Each suspension spring lies flat between a plate on the hull and a plate on the swinging arm. Something must keep its ends from wandering sideways. That is your part.

The spring has a 64 mm bore and 18 mm wire. It is always pressed by at least 2 mm, and pushes with up to 12 kN, which the plates take. The arm's plate is 12 mm thick, the hull's 20 mm. Both are S355 and have a 60.3 mm hole on the spring's axis. The hull plate has a spring on each face, and one piece should serve both. The arm swings 7° either way, so the spring's end tilts a little.

I want a single design for hull and arm, permanently fixed, at 240 a year. Expect mud.

A solid plug through the plate locates a spring on either face, so one shape serves hull and arm. It is cut from 60 mm bright-drawn S355 bar, faced and chamfered, then welded into the 60.3 mm hole. The bar's own skin is good enough for the diameter: drawn to h11, it is never over 60 mm. Hot-rolled bar can be 1 mm over, and then won't enter the hole.

It is 50 mm long and sits centred in the plate. It then stands 15 mm out of each face of the hull plate and 19 mm out of the arm's. The spring can never slacken, so even 15 mm can't let it climb off.

The 64 mm bore leaves 2 mm all round. The coil can tilt with the arm without gripping the plug. A 3 mm chamfer at both ends guides the spring on during fitting, and keeps a sharp edge away from the wire.

The plug carries only side load. The spring's thrust goes into the plate around it, so no weld may stand up under the coil. An ordinary fillet is too big for the 2 mm gap, and the hull plate has a spring on both faces. Before the plug goes in, bevel the hole's mouth by 4 mm on one face that a spring sits on. Lay the weld in that groove and grind it flush; the other face needs none.

The model, in build123d:

```python
"""Spring pilot."""

from functools import cache
from build123d import *

LEAD = 1  # lead-in chamfer on turned pieces
PILOT_D = 60
PILOT_L = 50


def outline(points, plane=Plane.XY):
    """A flat face through (x, y) points of a plane."""
    return Face(Wire.make_polygon([plane.from_local_coords(p) for p in points]))


def section(points):
    """The half section of a round piece: (radius, z) points."""
    return outline(points, Plane.XZ)


def stepped(steps, start=0.0, bore=0.0, edge=LEAD):
    """The half section of a shaft or bush: (diameter, end) for each step, with lead-ins at both ends."""
    points = [p for (d, end), z in zip(steps, [start, *(e for _, e in steps)]) for p in ((d / 2, z), (d / 2, end))]
    (r0, z0), (r1, z1), r = points[0], points[-1], bore / 2
    inside = [(r + edge, z1), (r, z1 - edge), (r, z0 + edge), (r + edge, z0)] if bore else [(0, z1), (0, z0)]
    return section([(r0 - edge, z0), (r0, z0 + edge), *points[1:-1], (r1, z1 - edge), (r1 - edge, z1), *inside])


@cache
def make_spring_pilot():
    with BuildPart() as pilot:
        revolve(stepped([(PILOT_D, PILOT_L / 2)], -PILOT_L / 2, edge=3), Axis.Z)
    return pilot.part


result = make_spring_pilot()
```
